Datum: the stud's centre on the bolting face; x runs towards the wire, z up.

- Job: carry current from a 4 or 6 mm² stranded wire to an M5 stud.
- Stud side: 10 mm washer on top, nut at 2.5 Nm, barriers 13 mm apart.
- Wire: bundle 2.5 to 3.3 mm, entering from +x on an axis at z = 2.8.
- Insulating cover: polyamide, on the same axis. Its seat, 5.45 ±0.04 mm, runs from x = 9.5 to a ledge at x = 16.5 and grips this part by stretching. It is pushed on from +x and loses 0.04 mm of grip to moisture.
- Loads: 360 N pull along the wire, once, bending allowed; 30 A continuous, 720 A for one second.
- A hand tool squeezes it through the cover from any side.
- Indoors, -15 to 90 °C, some condensation.
- 5 million a year; material cost dominates.

Material cost and 5 million a year point to one blank of 1 mm copper ETP strip, formed in a progressive die and tinned against condensation.

The eye is 5.3 mm in an 11 mm ring. That leaves 5.65 mm² of copper, close to the wire's 6, and a flat wide enough for the washer. A 6.4 mm neck curls up gradually over 2 mm into the barrel, so the sheet doesn't tear.

The barrel has a 3.6 mm bore and is 7 mm long. Its 0.05 mm seam is filled with silver braze, since an open seam could spread when squeezed from the wrong side. The brazing heat also softens it for the hand tool. Three round-bottomed serrations, 0.1 mm deep, key the strands, and a 0.2 mm chamfer gathers them.

Outside it measures 5.6 ±0.02 mm, nominally 0.15 mm over the cover's seat. The rear end tapers to 5.2 mm, below the smallest seat, so it stretches the plastic without shaving it.

CAD program (build123d, mm):

```python
"""Body. Tinned copper. Origin: the middle of the eye on the bolting face; the wire comes from +x."""

from math import cos, radians, sin
from build123d import *

STRIP = 1.0
RING_D = 11.0
EYE_D = 5.3  # M5 stud, ISO 273 fine; an ISO 7089 washer of 10 lies flat round it
TAPER = 23  # each flank to the axis
WAIST_R = 4.0  # from the flank into the neck
EDGE_R = 0.25
NECK_X = 7.5  # from the eye to the end of the flat
NECK_W = 6.4
NECK_L = 2.0
NECK_CURL = (0, 3, 11, 24, 42, 65, 90)  # how far its sides have turned up, at even steps
BORE_D = 3.6  # DIN 46237, for a conductor of 4 to 6 mm2
BARREL_L = 7.0
SEAM = 0.05  # the braze between the wings, which makes them one ring
NICK = 0.2  # in the rim, where the wings' corners meet
ENTRY = 0.2  # chamfer that gathers the strands
LEAD_L, LEAD_H = 0.6, 0.2  # taper that stretches the sleeve without shaving it
GROOVES, GROOVE_PITCH = 3, 2.0  # serrations across the floor that key the strands
GROOVE_R, GROOVE_DEPTH = 0.25, 0.1  # round-bottomed, so that they start no crack
BARREL_X = NECK_X + NECK_L
BARREL_R = BORE_D / 2 + STRIP
WIRE_AXIS = Axis((0, 0, BARREL_R), (1, 0, 0))


def flank_x(y):
    """Where the straight flank, a tangent of the ring, is y from the axis."""
    return (RING_D / 2 - y * cos(radians(TAPER))) / sin(radians(TAPER))


def neck_sections():
    """The strip across the neck, from flat at the tongue to a half round at the barrel."""
    sections = []
    for step, curl in enumerate(NECK_CURL):
        rise = sin(radians(curl))
        half = NECK_W / 2 + (BARREL_R - NECK_W / 2) * rise**2
        with BuildSketch(Plane.YZ.offset(NECK_X + NECK_L * step / (len(NECK_CURL) - 1))) as section:
            if curl:
                radius = half / rise
                with BuildLine():
                    under = CenterArc((0, radius), radius, -90 - curl, 2 * curl)
                    top = CenterArc((0, radius), radius - STRIP, -90 - curl, 2 * curl)
                    Line(under @ 0, top @ 0)
                    Line(under @ 1, top @ 1)
                make_face()
            else:
                Rectangle(NECK_W, STRIP, align=(Align.CENTER, Align.MIN))
            fillet(section.vertices().sort_by_distance((0, BARREL_R))[:2], EDGE_R)
        sections.append(section.sketch)
    return sections


def barrel_wall():
    """The barrel's wall, cut lengthwise through its floor."""
    with BuildSketch(Plane.XZ) as wall:
        with Locations((BARREL_X, 0)):
            Polygon((0, 0), (BARREL_L - LEAD_L, 0), (BARREL_L, LEAD_H), (BARREL_L, STRIP), (0, STRIP), align=None)
        chamfer(wall.vertices().group_by(Axis.X)[-1].sort_by(Axis.Y)[-1], ENTRY)
    return wall.sketch


tangent = Vector(0, RING_D / 2).rotate(Axis.Z, -TAPER)
neck, wall = neck_sections(), barrel_wall()
with BuildPart() as body:
    with BuildSketch():  # tongue
        with BuildLine():
            RadiusArc((-RING_D / 2, 0), tangent, RING_D / 2)
            FilletPolyline(tangent, (flank_x(NECK_W / 2), NECK_W / 2), (NECK_X, NECK_W / 2), radius=WAIST_R)
            mirror(about=Plane.XZ)
            Line((NECK_X, NECK_W / 2), (NECK_X, -NECK_W / 2))
        make_face()
        Circle(EYE_D / 2, mode=Mode.SUBTRACT)
    extrude(amount=STRIP)
    fillet(body.edges().group_by(Axis.Z)[-1].sort_by(Axis.X)[:-1], EDGE_R)

    loft(neck)

    revolve(wall, WIRE_AXIS)  # barrel
    with BuildSketch(Plane.XY.offset(BARREL_R)):  # serrations
        with Locations((BARREL_X + BARREL_L / 2, GROOVE_R - GROOVE_DEPTH - BORE_D / 2)):
            with GridLocations(GROOVE_PITCH, 0, GROOVES, 1):
                Circle(GROOVE_R)
    revolve(axis=WIRE_AXIS, revolution_arc=180, mode=Mode.SUBTRACT)
    with BuildSketch(Plane.XY.offset(BARREL_R)):  # seam
        with Locations((BARREL_X, 0)):
            Rectangle(BARREL_L, SEAM, align=(Align.MIN, Align.CENTER))
            RegularPolygon(NICK, 4)
    extrude(amount=BARREL_R, mode=Mode.SUBTRACT)

result = body.part
```
